Adapter between a robot's tool flange and a welding torch. All angles count from the flange's dowel hole, anticlockwise as seen from the torch.

Flange: Ø25 H7 recess, 4.5 mm deep; four M6 on a 40 mm circle at 45°; Ø6 dowel on that circle at 0°. Torch: Ø62 plate with a Ø20 pilot, 4 mm long; four M5 screws on a 50 mm circle at 20°, entering up to 10 mm; Ø6 pin on a 20 mm radius at 0°, standing out 6 mm.

A Ø15 power pin passes through the middle. The torch must return to the same tool point after every change. The wrist drives can put 16 N m about the axis and, with the wrist bent to 90°, 91 N m across it into this joint (80 and 43 N m at right angles). Every gram counts against a 6 kg payload. Fit it between the two faces in 30 mm or less. Annual quantity: 400.

Weight counts, so the mount is 6061-T6: about 0.17 kg, where steel would weigh nearly three times as much. It is turned from bar, its holes are made in one clamping, and it is anodised against wear.

The body is Ø62 like the torch plate, and 26 mm long. A Ø24.96 pilot, 4 mm long, enters the flange's recess. The Ø20 bore centres the torch and clears the power pin.

Four M6 screws are sunk so that the torch plate covers their heads; 15 mm remains under each. The M5 threads are 12 mm deep. At 20° they clear the sunk heads by about 3 mm.

One hole, reamed to Ø6.03 right through, takes the flange's dowel from below and the torch's pin from above. Both are clocked by the same bore, so two separate holes cannot add an angle error.

If 91 N m tips the torch about its rim, the far M5 carries at most 91/0.056 = 1630 N.

CAD program (build123d, mm):

```python
"""Torch mount."""

import math
from collections import namedtuple
from build123d import *

STOCK = 2  # on the machined faces of castings
PITCH = {3: 0.5, 4: 0.7, 5: 0.8, 6: 1, 8: 1.25, 10: 1.5, 12: 1.75, 16: 1.5, 20: 1.5, 24: 1.5}  # M16, M20 and M24 are fine
CLEAR = {3: 3.4, 4: 4.5, 5: 5.5, 6: 6.6, 8: 9, 10: 11, 12: 13.5}
HEAD = {3: 5.5, 4: 7, 5: 8.5, 6: 10, 8: 13, 10: 16, 12: 18}  # ISO 4762
WAYS = {"+X": (1, 0, 0), "-X": (-1, 0, 0), "+Y": (0, 1, 0), "-Y": (0, -1, 0), "+Z": (0, 0, 1), "-Z": (0, 0, -1)}
PLAY = 0.04  # comes off every pilot and sliding shaft
DOWEL_PLAY = 0.03  # of the hole that slides on a dowel
BACKLASH = 0.06


def on(way, x=0, y=0, z=0):
    """The plane through a point that looks along way."""
    return Plane((x, y, z), (0, 1, 0) if way[1] == "X" else (1, 0, 0), WAYS[way])


def ring(plane, pcd, angles, start=0):
    """Points on a bolt circle; angles is a count or a list."""
    angles = [start + 360 * k / angles for k in range(angles)] if isinstance(angles, int) else angles
    return [plane.from_local_coords((pcd / 2 * math.cos(math.radians(a)), pcd / 2 * math.sin(math.radians(a)), 0)) for a in angles]


def both(*sizes):
    return [way * size for size in sizes for way in (-1, 1)]


def outline(wheels, inset=0):
    """The face inside a taut line that runs anticlockwise round circles (u, v, radius); a negative radius is a hollow bend."""
    wheels = [(Vector(u, v), r - inset) for u, v, r in wheels]
    pairs = list(zip(wheels, wheels[1:] + wheels[:1]))
    normals = [math.atan2((b - a).Y, (b - a).X) - math.acos((r - s) / (b - a).length) for (a, r), (b, s) in pairs]
    rim = lambda centre, r, angle: centre + Vector(math.cos(angle), math.sin(angle)) * r
    edges = []
    for k, ((a, r), (b, s)) in enumerate(pairs):
        before, after = normals[k - 1], normals[k]
        turn = (after - before) % math.tau - (math.tau if r < 0 else 0)
        edges += [Edge.make_three_point_arc(rim(a, r, before), rim(a, r, before + turn / 2), rim(a, r, after)), Edge.make_line(rim(a, r, after), rim(b, s, after))]
    return Face(Wire(edges))


def corners(u0, u1, v0, v1, r):
    """The four circles of a rounded rectangle."""
    return [(u0 + r, v0 + r, r), (u1 - r, v0 + r, r), (u1 - r, v1 - r, r), (u0 + r, v1 - r, r)]


def block(wheels, plane, height, draft=1.5, edge=0, inset=0):
    """An outline drawn up from a plane with draft, its far edge rounded."""
    solid = Solid.extrude_taper(outline(wheels, inset), (0, 0, height), draft) if draft else Solid.extrude(outline(wheels, inset), (0, 0, height))
    return plane * (solid.fillet(edge, solid.faces().sort_by(Axis.Z)[-1].edges()) if edge else solid)


def half_section(points):
    """The profile of a round piece through (radius, z) or (radius, z, fillet), to be revolved about Z."""
    face = Face(Wire.make_polygon([(p[0], 0, p[1]) for p in points]))
    for r, z, radius in (p for p in points if len(p) == 3):
        face = face.fillet_2d(radius, [face.vertices().sort_by_distance((r, 0, z))[0]])
    return face


def turned(points, plane=Plane.XY):
    return plane * Solid.revolve(half_section(points), 360, Axis.Z)


def rod(plane, d, z0, z1):
    return Solid.make_cylinder(d / 2, z1 - z0, plane.offset(z0))


Facing = namedtuple("Facing", "way at size above cored", defaults=[3 * STOCK, 0])  # size: a diameter, or length and width
Bore = namedtuple("Bore", "way at d depth cored fit long lead", defaults=[0, False, 0, True])
Drill = namedtuple("Drill", "way at d depth flat", defaults=[False])
Ream = namedtuple("Ream", "way at d depth")
Lead = namedtuple("Lead", "way at d")  # the lead-in of a seat that is bored from its other end
Tap = namedtuple("Tap", "way at d depth")
Spigot = namedtuple("Spigot", "way at d depth")  # an outer seat with its shoulder
BackFace = namedtuple("BackFace", "way at d through")  # looks away from the tool, which reaches it through a bore
LEAD_IN, POINT = 0.5, 140  # chamfer of a fit; angle of a drill's point
RUN_OUT = 2.5  # pitches of drilled hole under a thread
REAM_STOCK = 0.2
REAM_ROOM = 0.5  # between a reamer and the drill's cone


def drilled(plane, d, depth, flat=False):
    tip = 0 if flat else d / 2 / math.tan(math.radians(POINT / 2))
    return turned([(0, 0), (d / 2, 0), (d / 2, -depth), (0, -depth - tip)], plane)


def cutter(cut, point):
    """What one feature takes away at one of its points."""
    plane = on(cut.way, *point)
    if isinstance(cut, Facing):
        return block(corners(*both(cut.size[0] / 2, cut.size[1] / 2), 1), plane, cut.above, 0) if isinstance(cut.size, tuple) else rod(plane, cut.size, 0, cut.above)
    if isinstance(cut, Bore) and cut.long:
        return block([(u, 0, cut.d / 2) for u in both(cut.long / 2)], plane.offset(-cut.depth), cut.depth, 0)
    r = cut.d / 2
    if isinstance(cut, Spigot):
        return turned([(r, 0), (r + 10, 0), (r + 10, -cut.depth), (r, -cut.depth)], plane)
    if isinstance(cut, BackFace):
        return rod(plane, cut.d, -3 * STOCK, 0)
    if isinstance(cut, Lead):
        return turned([(0, 0), (r + LEAD_IN, 0), (r - LEAD_IN, -2 * LEAD_IN), (0, -2 * LEAD_IN)], plane)
    if isinstance(cut, Bore):
        mouth = [(r + LEAD_IN, 0), (r, -LEAD_IN)] if cut.fit and cut.lead else [(r, 0)]
        return turned([(0, 0), *mouth, (r, -cut.depth), (0, -cut.depth)], plane)
    if isinstance(cut, Tap):
        return rod(plane, cut.d, -cut.depth, 0).fuse(drilled(plane, round(cut.d - PITCH[cut.d] + 0.01, 1), cut.depth + RUN_OUT * PITCH[cut.d]))
    if isinstance(cut, Ream):
        return rod(plane, cut.d, -cut.depth, 0).fuse(drilled(plane, cut.d - REAM_STOCK, cut.depth + REAM_ROOM))
    return drilled(plane, cut.d, cut.depth, cut.flat)


def cutters(cuts):
    return [cutter(cut, point) for cut in cuts for point in cut.at]


def spur(teeth, module=1):
    """An involute gear of 20 degrees, a gap on +X."""
    pitch, press = module * teeth / 2, math.radians(20)
    base, root, tip = pitch * math.cos(press), pitch - 1.25 * module, pitch + module
    involute = lambda r: math.tan(a := math.acos(min(base / r, 1))) - a
    gap = lambda r: (math.pi * module / 2 + BACKLASH) / (2 * pitch) - involute(pitch) + involute(r)
    at = lambda r, a: (r * math.cos(a), r * math.sin(a))
    edges, step = [], math.tau / teeth
    for a in (k * step for k in range(teeth)):
        up, down = [at(r, a + gap(r)) for r in (root, pitch, tip)], [at(r, a + step - gap(r)) for r in (tip, pitch, root)]
        edges += [Edge.make_line(at(root, a - gap(root)), up[0]), Edge.make_three_point_arc(*up), Edge.make_line(up[2], down[0]), Edge.make_three_point_arc(*down)]
    return Face(Wire(edges))


C = LEAD_IN
TOOL_PCD = 40
TOOL_PILOT = 25
DOWEL = 6
MOUNT_R, MOUNT_L, MOUNT_GRIP, TORCH_PILOT, TORCH_PCD, TORCH_TURN = 31, 26, 15, 20, 50, 20  # the torch's pilot and screws
MOUNT = [(TORCH_PILOT / 2, -4), ((TOOL_PILOT - PLAY) / 2 - C, -4), ((TOOL_PILOT - PLAY) / 2, C - 4), ((TOOL_PILOT - PLAY) / 2, 0), (MOUNT_R - C, 0), (MOUNT_R, C), (MOUNT_R, MOUNT_L - C),
         (MOUNT_R - C, MOUNT_L), (TORCH_PILOT / 2 + C, MOUNT_L), (TORCH_PILOT / 2, MOUNT_L - C)]


def torch_screws(z):
    return ring(on("+Z", z=z), TORCH_PCD, 4, TORCH_TURN)


MOUNT_CUTS = [Drill("+Z", ring(on("+Z", z=MOUNT_L), TOOL_PCD, 4, 45), HEAD[6] + 0.5, MOUNT_L - MOUNT_GRIP, True), Drill("+Z", ring(on("+Z", z=MOUNT_GRIP), TOOL_PCD, 4, 45), CLEAR[6], MOUNT_GRIP + 0.5),
              Tap("+Z", torch_screws(MOUNT_L), 5, 12), Ream("+Z", [(TOOL_PCD / 2, 0, MOUNT_L)], DOWEL + DOWEL_PLAY, MOUNT_L + 0.5)]
profile = MOUNT
cuts = MOUNT_CUTS
teeth = None

with BuildPart() as piece:
    revolve(half_section(profile), Axis.Z)
    if teeth:
        count, z0, z1 = teeth
        with BuildSketch(Plane.XY.offset(z0)):
            Circle(count / 2 + 2)
            add(spur(count), mode=Mode.SUBTRACT)
        extrude(amount=z1 - z0, mode=Mode.SUBTRACT)
    if cuts:
        add(cutters(cuts), mode=Mode.SUBTRACT)

result = piece.part
```
